Grip surface on the front of a robot thumb's middle section, where held objects lean. Build 500 a year.

Datum: the thumb's bend axis; z along the thumb, y to its back.

- Bonded to a plastic sleeve 20.6 mm wide at z = 36.3, whose sides and front lean in 0.55° toward the tip. Front face at y = -9.7, front corners of 3 mm radius.
- The sleeve has a recess 0.6 mm deep for it, from z = 40.5 to the sleeve's upper edge, wrapping both corners back to y = -6.4.
- The upper edge slopes: z = 50.9 at the front face, 54.2 at y = -6.4. The pad must end flush with it.
- Objects press with about 10 N and try to slide along the thumb.
- Its edges must not peel when goods are dragged across them.
- Dry indoor air, hand grease.

Objects slide along the thumb, and an edge that catches will peel. So the pad sits in the recess and wraps both corners, which keeps its side edges out of the contact face. I press it from chloroprene rubber, which stands grease, and bond it.

It is about 1.05 mm thick: 0.55 mm lies in the recess over a 0.05 mm glue film, and 0.5 mm stands proud, so the rubber touches before the hard sleeve does. It follows the sleeve's lean of 0.55°, and its top is cut to the same slope as the sleeve's edge.

Six grooves run across the front, square to the sliding direction, every 1.45 mm. They are 0.55 mm wide and 0.35 mm deep, so they stay within the proud layer. They stop where the corners begin, which leaves the wrapped edges whole.

The foot edge lies square across the slide. With a plain edge it would stand 0.5 mm proud as a square step, and goods dragged toward the tip would catch on it and could peel it. So the foot and side edges have a bevel of 0.5 mm at 45°, down to the sleeve's skin; that still leaves 0.5 mm of full height below the first groove.

The part in build123d (millimetres):

```python
"""Thumb pad."""

import math
from build123d import *

GLUE = 0.05
RIB_PITCH, RIB_GAP, RIB_DEPTH = 1.45, 0.55, 0.35
SLEEVE_HALF, SLEEVE_Y, SLEEVE_R = 10.3, (-9.7, 11.6), (3, 5.4)  # radii of the front and the back corners
SLEEVE_STEP = 36.3
SLEEVE_LEAN = 0.55  # draft
SLEEVE_TOP = [(-12, 48.6, 0), (-4.6, 56, 2), (0.3, 59, 1.5), (2.2, 55, 4), (5.8, 52.3, 4), (14, 52.6, 0)]
THUMB_PAD_EDGE, THUMB_PAD_FOOT, THUMB_PAD_SUNK, THUMB_PAD_PROUD = -6.4, 40.5, 0.6, 0.5  # it wraps the sleeve's front corners


def belt(*wheels):
    """The face inside a belt that runs anticlockwise round wheels (u, v, radius); a negative radius is a hollow, 0 a corner."""
    spans = []
    for (u0, v0, r0), (u1, v1, r1) in zip(wheels, wheels[1:] + wheels[:1]):
        a = math.atan2(v1 - v0, u1 - u0) - math.asin((r1 - r0) / math.hypot(u1 - u0, v1 - v0))
        way, out = Vector(math.cos(a), math.sin(a)), Vector(math.sin(a), -math.cos(a))
        spans.append((Vector(u0, v0) + out * r0, Vector(u1, v1) + out * r1, way))
    edges = []
    for (start, end, way), (after, _, _) in zip(spans, spans[1:] + spans[:1]):
        edges.append(Edge.make_line(start, end))
        if (after - end).length > 1e-6:
            edges.append(Edge.make_tangent_arc(end, way, after))
    return Face(Wire(edges))


def outline(*corners):
    """A polygon through corners (u, v) or (u, v, radius of that corner)."""
    if sum(a[0] * b[1] - b[0] * a[1] for a, b in zip(corners, corners[1:] + corners[:1])) < 0:
        corners = corners[::-1]
    wheels = []
    for k, corner in enumerate(corners):
        here, r = Vector(*corner[:2]), corner[2] if len(corner) > 2 else 0
        back, on = ((Vector(*corners[j % len(corners)][:2]) - here).normalized() for j in (k - 1, k + 1))
        centre = here + (back + on) * (r / abs(back.cross(on).Z)) if r else here
        wheels.append((centre.X, centre.Y, math.copysign(r, on.cross(back).Z)))
    return belt(*wheels)


def oblong(half, v0, v1, r=0.0):
    return outline((-half, v0, r), (half, v0, r), (half, v1, r), (-half, v1, r))


def prism(face, plane, start, end):
    """The face, laid on the plane and drawn along the plane's normal from start to end."""
    return Solid.extrude(plane.offset(start) * face, plane.z_dir * (end - start))


def across(face, half=30):
    """A side view (y, z) drawn right across the piece."""
    return prism(face, Plane.YZ, -half, half)


def cut(*tools):
    add(list(tools), mode=Mode.SUBTRACT)


FRONT = Plane.XZ  # a front view (x, z); its normal points to -y, out of the thumb's front


def sleeve_body(inset, bottom, top, lean=0.0, sharper=0.0):
    """A length of the sleeve's section, so far inside its skin; it narrows upward by lean degrees."""
    def section(z, inset):
        half, front, back = SLEEVE_HALF - inset, SLEEVE_Y[0] + inset, SLEEVE_Y[1] - inset
        r0, r1 = SLEEVE_R[0] - inset, SLEEVE_R[1] - inset - sharper
        return Pos(0, 0, z) * outline((-half, front, r0), (half, front, r0), (half, back, r1), (-half, back, r1)).outer_wire()
    return Solid.make_loft([section(bottom, inset), section(top, inset + (top - bottom) * math.tan(math.radians(lean)))], ruled=True)


def sleeve_crown():
    """What is cut away above the sleeve's top edge."""
    return across(outline(*SLEEVE_TOP, (14, 65), (-12, 65)))


def thumb_pad_blank(sunk, proud, play=0.0):
    layer = sleeve_body(-proud, SLEEVE_STEP, 61, SLEEVE_LEAN).cut(sleeve_body(sunk, SLEEVE_STEP, 61, SLEEVE_LEAN))
    return layer.intersect(prism(oblong(15, -15, THUMB_PAD_EDGE + play), Plane.XY, THUMB_PAD_FOOT - play, 60)).solid()


def thumb_pad_bevels():
    """Bounds that bevel the pad's foot and its side edges at 45 degrees, down to the sleeve's skin, so that goods don't catch on them."""
    def skin(z):
        return (z - SLEEVE_STEP) * math.tan(math.radians(SLEEVE_LEAN))

    def section(z):
        half, edge = SLEEVE_HALF - skin(z), THUMB_PAD_EDGE
        return Pos(0, 0, z) * outline((1 - half, edge + 1), (half - 1, edge + 1), (half + 9, edge - 9), (-half - 9, edge - 9)).outer_wire()

    low = THUMB_PAD_FOOT - 1
    return sleeve_body(skin(THUMB_PAD_FOOT) + 1, low, 61, -45), Solid.make_loft([section(low), section(61)], ruled=True)


with BuildPart() as pad:
    add(thumb_pad_blank(THUMB_PAD_SUNK - GLUE, THUMB_PAD_PROUD))
    for bound in thumb_pad_bevels():
        add(bound, mode=Mode.INTERSECT)
    cut(sleeve_crown())
    skin = thumb_pad_blank(RIB_DEPTH - THUMB_PAD_PROUD, 2)
    for z in (THUMB_PAD_FOOT + 1 + k * RIB_PITCH for k in range(6)):
        cut(skin.intersect(prism(oblong(SLEEVE_HALF - SLEEVE_R[0], z, z + RIB_GAP), FRONT, 0, 15)).solid())

result = pad.part
```
